A camera head tilts through 100° by walking round a fixed gear: its motor's 20-tooth pinion, module 1 and 6 mm wide, circles the tilt axis at a distance of 48 mm. The fixed gear is mounted on the inner face of a 4.76 mm thick side plate, which has four 3.4 mm holes in a square, 42 mm apart, centred on the axis; M3 × 10 screws come through from outside. A 16 mm trunnion passes through the middle. The pinion's teeth lie 1 to 7 mm from the plate's inner face. A guard on the moving head leaves 6.5 mm of depth from the plate. The pinion transmits up to 45 N. Rain, mud and grit reach the teeth. The yearly need is 25.

The pinion's path fixes the size: 2 × 48 − 20 = 76 teeth, 78 mm over the tips. The gear is 6 mm thick, 0.5 mm short of the guard, and meets 5 mm of the pinion's width.

As the middle only has to clear the trunnion, I leave it open with a 40 mm bore and turn the blank from 6061 tube before hobbing. That still leaves about 8 mm of metal between the bore and the screw holes, and over 5 mm from them to the tooth roots. The M3 threads go right through the gear, so no nuts are needed on the side where the head moves; the screws end 5.2 mm deep, below the surface.

Grit will wear the teeth, and anodising gives them a harder skin that also resists corrosion. The head uses only 100° of the gear. The screws stand in a square and 76 divides by four, so a worn gear can be turned by half a revolution, and fresh teeth meet the pinion in the same position.

The part in build123d (millimetres):

```python
"""Tilt gear."""

import math
from build123d import *

Z = (0, 0, 1)
TILT_TEETH = 76
GEAR_W = 6
BACKLASH = 0.12
GEAR_SCREW = 21


def polar(r, angle):
    return r * math.cos(math.radians(angle)), r * math.sin(math.radians(angle))


def involute(teeth):
    """A spur gear of module 1 and 20 degrees, with a tooth on +x."""
    pitch, pressure = teeth / 2, math.radians(20)
    base, root, tip = pitch * math.cos(pressure), pitch - 1.25, pitch + 1
    roll = lambda r: math.tan(a := math.acos(min(base / r, 1))) - a
    half = lambda r: math.degrees((math.pi / 2 - BACKLASH) / teeth + roll(pitch) - roll(r))
    low, edges = max(base, root), []
    for k in range(teeth):
        at = lambda r, hand, k=k: polar(r, 360 * k / teeth + hand * half(r))
        rise, fall = ([at(r, hand) for r in (low, pitch, tip)] for hand in (-1, 1))
        edges += [Edge.make_three_point_arc(*rise), Edge.make_line(rise[-1], fall[-1]), Edge.make_three_point_arc(*fall[::-1]), Edge.make_line(at(root, 1), at(root, -1, k + 1))]
        if low > root:
            edges += [Edge.make_line(at(root, -1), rise[0]), Edge.make_line(fall[0], at(root, 1))]
    return Face(Wire(edges))


with BuildPart() as gear:
    extrude(involute(TILT_TEETH), -GEAR_W, dir=Z)
    Hole(20)
    with GridLocations(2 * GEAR_SCREW, 2 * GEAR_SCREW, 2, 2):
        Hole(3 / 2)

result = gear.part
```
